One part must serve both water swivels of a fire monitor, as the half that a worm acts on. Datum: the housing's mouth, inward positive.
- Housing: bore 109 to 55 mm, then 99 to 83.5; 3.55 mm seal ring in its bore at 77; weep holes at 7.
- Balls, 8 mm: circle 109 at 17, circle 99 at 67. They run on 3 mm wire rings, two of them on this part in each row.
- Worm: module 2, single start, pitch diameter 23.6; axis 63 mm off, at 48.
- Elbow: spigot M94 x 1.5 with an 89.9 pilot carrying an O-ring, 24 long, entering from -10; two M5 set screws 40 degrees apart, at -5. Bore 76.
- Stop: 8 mm dog reaching in to radius 49.75, at 33. Travel 90 degrees in one swivel, 40 in the other. Switches at 33 sense 6 x 4 magnets.
- Loads: 7.4 kN thrust (9.1 with the outlet shut), 468 N·m bending, 67 N·m drive (134 peak), 1.2 MPa.
- Grit outside; 400 a year.

Balls, seal and worm must all run true to one axis, so this is one piece turned from 6061 tube, with both race beds cut in one chucking. The wheel is hobbed into it: 51 teeth, 11 mm wide, throated so that the worm bears along lines. Its rim is 107.3 mm, which passes the housing's 109 bore.

Nose, teeth and beds are hard anodised. The nose has a 20 degree lead-in, so it enters the housing's seal without cutting it. The beds have rounded corners for the wire rings; 4.4 mm of wall remains between the inner bed and the 80 mm bore.

Three pockets hold steel stop keys, at 0, 132 and 214 degrees. The first two limit one swivel and the last two the other, so one drawing serves both; four magnet holes do the same for the switches. A groove near the mouth carries a dust ring, and a shallow gutter behind it leads any leak to the weep holes.

CAD program (build123d, mm):

```python
"""Swivel sleeve."""

import math
from types import SimpleNamespace
from build123d import *

PAN, PAN_TRAVEL = -16, 90
TILT, TILT_LOW, TILT_HIGH = 45, 30, 70
PAN_CLOCK = -5
TILT_MOUTH_Y = 68
LEAD_IN = 0.5
COARSE = {3: 0.5, 4: 0.7, 5: 0.8, 6: 1, 8: 1.25, 10: 1.5, 12: 1.75}
SMALL_DEPTH = 2.1
SMALL_W = 3.6
UP = (0, 0, 1)
TAIL_THREAD = 94
JOINT_L = 24
JOINT_THREAD_L = 11
JOINT_RELIEF = 3
JOINT_STEP = 4
JOINT_SCREW = 5
JOINT_SCREW_Z = 5
TAIL_SCREWS = (160, 200)
OUTLET_BEND = 58
OUTER_D = 109
INNER_D = 99
SLEEVE_L = 83
SLEEVE_BORE = 80
TAIL_D, TAIL_L = 116, TILT_MOUTH_Y - OUTLET_BEND
BALL_D, LAND_GAP = 8, 0.5
CONTACT_ANGLE = 45
RACE_PLAY = 0.04
LIP_R = 0.4
RACE_WIRE = 3
FLANK_DEPTH = 0.5
RACES = [(OUTER_D / 2, 17, 42), (INNER_D / 2, 67, 38)]  # radius, height, balls
DUST_SEAL_Z = 3
WAIST_Z = 27
SEAL_RAMP, SEAL_RAMP_L = 1, 2.75  # the 20 degree lead-in for an O-ring, ISO 3601
GUTTER_Z, GUTTER_DEPTH = 6, 1.2  # a gutter in the sleeve leads from the outer race to the weep holes
MODULE = 2
TEETH = 51
FACE_W = 11
RIM_R = 53.65
WORM_Z = 48
BACKLASH = 0.1
WORM_PITCH_D = 23.6
HELIX = math.degrees(math.asin(MODULE / WORM_PITCH_D))
WHEEL_R = MODULE * TEETH / 2 / math.cos(math.radians(HELIX))
WORM_R = WORM_PITCH_D / 2 + MODULE
STOP_Z, STOP_ANGLE, STOP_CLEAR = 33, 90, 21  # the stop screw stands STOP_CLEAR from a key's middle when the switch trips, 2 degrees before they meet
STOP_KEY = (10, 8, 25)
STOP_KEY_FLOOR = 44.5
MAGNET_D, MAGNET_H, SWITCH_LEAD = 6, 4, 6  # a switch trips SWITCH_LEAD degrees before its magnet, and is set by its depth
SWITCH_ANGLES = (STOP_ANGLE + 25, STOP_ANGLE + 65)
PAN_KEYS = (0, PAN_TRAVEL + 2 * STOP_CLEAR)
TILT_KEYS = (PAN_KEYS[1], PAN_KEYS[1] + TILT_HIGH - TILT_LOW + 2 * STOP_CLEAR)
SLEEVE_TURNS = [STOP_ANGLE - STOP_CLEAR - PAN_TRAVEL / 2 - PAN, STOP_ANGLE - TILT_KEYS[0] - STOP_CLEAR - (TILT_HIGH - TILT)]
SLEEVE_SCREWS = [angle - PAN - PAN_CLOCK - SLEEVE_TURNS[0] for angle in TAIL_SCREWS]
PAN_MAGNETS, TILT_MAGNETS = ([key + side * (STOP_CLEAR - SWITCH_LEAD) + switch - STOP_ANGLE for key, side, switch in zip(keys, (1, -1), SWITCH_ANGLES)] for keys in (PAN_KEYS, TILT_KEYS))


def polar(r, angle, z=0):
    return Vector(r * math.cos(math.radians(angle)), r * math.sin(math.radians(angle)), z)


def outline(points, plane=Plane.XY):
    """A face through points (u, v); (u, v, radius) is reached by an arc, anticlockwise if the radius is positive."""
    edges = []
    for a, b in zip(points, points[1:] + points[:1]):
        p, q = Vector(*a[:2]), Vector(*b[:2])
        if len(b) == 3:
            sag = abs(b[2]) - math.sqrt(max(b[2] ** 2 - (q - p).length ** 2 / 4, 0))
            edges.append(Edge.make_three_point_arc(p, (p + q) / 2 + (q - p).normalized().cross(Vector(UP)) * math.copysign(sag, b[2]), q))
        elif (q - p).length > 1e-6:
            edges.append(Edge.make_line(p, q))
    return Face(Wire(edges)).moved(plane.location)


def half(outer, inner=None):
    """The half section of a round piece from its outer and inner contours, both (radius, z) with z rising."""
    inner = inner or [(0, outer[0][1]), (0, outer[-1][1])]
    back = [(*p[:2], *(-radius for radius in q[2:])) for p, q in zip(inner[::-1], [()] + inner[:0:-1])]
    return outline(outer + back, Plane.XZ)


def plain(d, z0, z1, low=LEAD_IN, high=LEAD_IN):
    """A straight contour with a chamfer at each end; negative chamfers suit a bore."""
    return [(d / 2 - low, z0), (d / 2, z0 + abs(low)), (d / 2, z1 - abs(high)), (d / 2 - high, z1)]


def band(r0, r1, z, width):
    """The section of a groove centred on z."""
    return outline([(r0, z - width / 2), (r1, z - width / 2), (r1, z + width / 2), (r0, z + width / 2)], Plane.XZ)


def hole(at, into, d, depth, blind=False, flat=False, seat=None, sink=0, ream=False):
    """A drilled hole, `depth` at its full diameter; seat: (diameter, depth) of a counterbore; sink: diameter of a countersink."""
    return SimpleNamespace(at=Vector(at), into=Vector(into), d=d, depth=depth, blind=blind, flat=flat, seat=seat, sink=sink, ream=ream, thread=0, pitch=0)


def tapped(at, into, d, length, blind=True, pitch=None, seat=None, depth=None, flat=False):
    """A thread `length` long; a blind one is drilled 2.5 pitches deeper."""
    pitch = pitch or COARSE[d]
    spec = hole(at, into, d, depth or length + 2.5 * pitch * blind, blind, flat, seat)
    spec.thread, spec.pitch = length, pitch
    return spec


def drill(holes):
    """Takes the holes out of the part that is being built."""
    for h in holes:
        r, core = h.d / 2, (h.d - h.pitch) / 2
        mouth = [(h.seat[0] / 2, -2), (h.seat[0] / 2, h.seat[1]), (r, h.seat[1])] if h.seat else [(h.sink / 2, -1), (h.sink / 2, 0), (r, h.sink / 2 - r)] if h.sink else [(r, -1)]
        shank = [(r, h.thread), (core, h.thread)] if 0 < h.thread < h.depth else []
        last = core if shank else r
        point = last / math.tan(math.radians(59)) if h.blind and not h.flat else 0
        section = outline([(0, mouth[0][1]), *mouth, *shank, (last, h.depth), (0, h.depth + point)], Plane.XZ)
        revolve(section.moved(Plane(h.at, z_dir=h.into).location), Axis(h.at, h.into), mode=Mode.SUBTRACT)


def tooth_outline(module, teeth, backlash, helix=0, turn=0, z=0, shift=0, rim=None):
    """An involute wheel's outline (20 degrees), a tooth on +X; `shift` moves its roots and flanks outward, and `rim` is the blank's radius."""
    pitch = module * teeth / 2 / math.cos(math.radians(helix))
    pressure = math.atan(math.tan(math.radians(20)) / math.cos(math.radians(helix)))
    base, root, tip = pitch * math.cos(pressure), pitch - 1.25 * module + shift, rim or pitch + module
    involute = lambda a: math.tan(a) - a
    flank = lambda r: math.degrees(math.pi / 2 / teeth + (shift * math.tan(pressure) - backlash / 2) / pitch + involute(pressure) - involute(math.acos(min(base / r, 1))))
    edges = []
    for k in range(teeth):
        mid, after = turn + k * 360 / teeth, turn + (k + 1) * 360 / teeth
        rise, fall = ([polar(r, mid + side * flank(r), z) for r in (root, (root + tip) / 2, tip)] for side in (-1, 1))
        edges += [Edge.make_three_point_arc(*rise), Edge.make_line(rise[2], fall[2]), Edge.make_three_point_arc(*fall[::-1]), Edge.make_line(fall[0], polar(root, after - flank(root), z))]
    return Face(Wire(edges))


def slot_outline(x0, x1, width, plane=Plane.XY, y=0):
    with BuildSketch(plane) as slot:
        with Locations(((x0 + x1) / 2, y)):
            SlotOverall(x1 - x0, width)
    return slot.sketch


def along(section, origin, axis):
    """A half section about Z, set on another axis."""
    return section.moved(Plane(origin, z_dir=axis).location)


def joint_socket(d, depth):
    pilot, step = (d - JOINT_STEP) / 2, JOINT_THREAD_L + JOINT_RELIEF
    return [(d / 2, 0), (d / 2, step), (pilot + SEAL_RAMP, step), (pilot, step + SEAL_RAMP_L), (pilot, depth)]


def joint_relief(d):
    return d / 2 + 0.3, JOINT_THREAD_L + JOINT_RELIEF / 2, JOINT_RELIEF


def joint_holes(d, rim, at, way, outs):
    return [tapped(Vector(at) + Vector(way) * JOINT_SCREW_Z + Vector(out) * rim / 2, -Vector(out), JOINT_SCREW, (rim - d) / 2 + 1, blind=False) for out in outs]


def cut_socket(d, at, way, depth=JOINT_L + 0.5):
    for section in (half(joint_socket(d, depth)), band(0, *joint_relief(d))):
        revolve(along(section, at, way), Axis(at, way), mode=Mode.SUBTRACT)


def throat(z):
    """How far the wheel's roots and flanks rise round the worm, z from their middle plane."""
    return WORM_R - math.sqrt(WORM_R ** 2 - z ** 2)


RING_CENTRE = polar(BALL_D / 2 + RACE_PLAY + RACE_WIRE / 2 - FLANK_DEPTH, CONTACT_ANGLE)


def race_contour(r, z, way, lands=(0, 0), inset=0):
    """A bed for the rings of the ball at (r, z), cut outward (way 1) or inward (-1) between a low and a high land that lie `lands` from r; drawn `inset` from the metal."""
    corner, lip, (low, high) = RACE_WIRE / 2 - inset, LIP_R + inset, lands
    floor, wall = RING_CENTRE.X + corner, RING_CENTRE.Y + corner
    points = [(low - inset, -wall - lip), (low + LIP_R, -wall, -lip), (RING_CENTRE.X, -wall), (floor, -RING_CENTRE.Y, corner),
              (floor, RING_CENTRE.Y), (RING_CENTRE.X, wall, corner), (high + LIP_R, wall), (high - inset, wall + lip, -lip)]
    return [(r + way * depth, z + height, *(way * radius for radius in arc)) for depth, height, *arc in points]


def cut_race(r, z, way, lands=(0, 0)):
    contour = race_contour(r, z, way, lands)
    revolve(outline(contour + [(r - way, contour[-1][1]), (r - way, contour[0][1])], Plane.XZ), Axis.Z, mode=Mode.SUBTRACT)


TEETH_Z0, TEETH_Z1, WAIST_R = WORM_Z - FACE_W / 2, WORM_Z + FACE_W / 2, (INNER_D - LAND_GAP) / 2
SLEEVE_OUTER = [*plain(TAIL_D, -TAIL_L, -0.5), *plain(OUTER_D - LAND_GAP, -0.5, WAIST_Z, 0, 0)[1:3], (WAIST_R, WAIST_Z), (WAIST_R, TEETH_Z0),
                (RIM_R, TEETH_Z0), (RIM_R, TEETH_Z1), (WAIST_R, TEETH_Z1), (WAIST_R, SLEEVE_L - SEAL_RAMP_L), (WAIST_R - SEAL_RAMP, SLEEVE_L)]
SLEEVE_INNER = [(SLEEVE_BORE / 2, -TAIL_L), (SLEEVE_BORE / 2, SLEEVE_L)]
SLEEVE_SOCKET = (TAIL_THREAD, (0, 0, -TAIL_L), UP)
TAIL_HOLES = joint_holes(TAIL_THREAD, TAIL_D, *SLEEVE_SOCKET[1:], [polar(1, angle) for angle in SLEEVE_SCREWS])
DUST_GROOVE = (OUTER_D / 2 - SMALL_DEPTH, DUST_SEAL_Z, SMALL_W)
GUTTER = (OUTER_D / 2 - GUTTER_DEPTH, (GUTTER_Z + RACES[0][1]) / 2, RACES[0][1] - GUTTER_Z)
SLEEVE_RACES = [(r, z, -1, (low, LAND_GAP / 2)) for (r, z, _), low in zip(RACES, (GUTTER_DEPTH, LAND_GAP / 2))]
KEY_ANGLES = sorted({*PAN_KEYS, *TILT_KEYS})  # one sleeve suits both swivels
MAGNET_HOLES = [hole(polar(WAIST_R, a, STOP_Z), polar(-1, a), MAGNET_D + 0.1, MAGNET_H, blind=True) for a in PAN_MAGNETS + TILT_MAGNETS]


def stop_pocket(angle):
    width, length = STOP_KEY[0] + 0.04, STOP_KEY[2] + 0.04
    return slot_outline(-length / 2, length / 2, width, Plane(polar(STOP_KEY_FLOOR, angle, STOP_Z), x_dir=polar(1, angle + 90), z_dir=polar(1, angle)))


twist = math.degrees(math.tan(math.radians(HELIX)) / WHEEL_R)
with BuildPart() as sleeve:
    revolve(half([(WHEEL_R - 2 * MODULE if r == RIM_R else r, z) for r, z in SLEEVE_OUTER]), Axis.Z)
    loft([tooth_outline(MODULE, TEETH, BACKLASH, HELIX, twist * z, WORM_Z + z, throat(z), RIM_R) for z in (FACE_W * k / 4 for k in range(-2, 3))])  # throated, so that the worm bears along lines
    revolve(half(SLEEVE_INNER), Axis.Z, mode=Mode.SUBTRACT)
    cut_socket(*SLEEVE_SOCKET)
    for floor, z, width in (DUST_GROOVE, GUTTER):
        revolve(band(floor, OUTER_D, z, width), Axis.Z, mode=Mode.SUBTRACT)
    for race in SLEEVE_RACES:
        cut_race(*race)
    for angle in KEY_ANGLES:
        extrude(stop_pocket(angle), STOP_KEY[1], mode=Mode.SUBTRACT)
    drill(MAGNET_HOLES + TAIL_HOLES)

result = sleeve.part
```
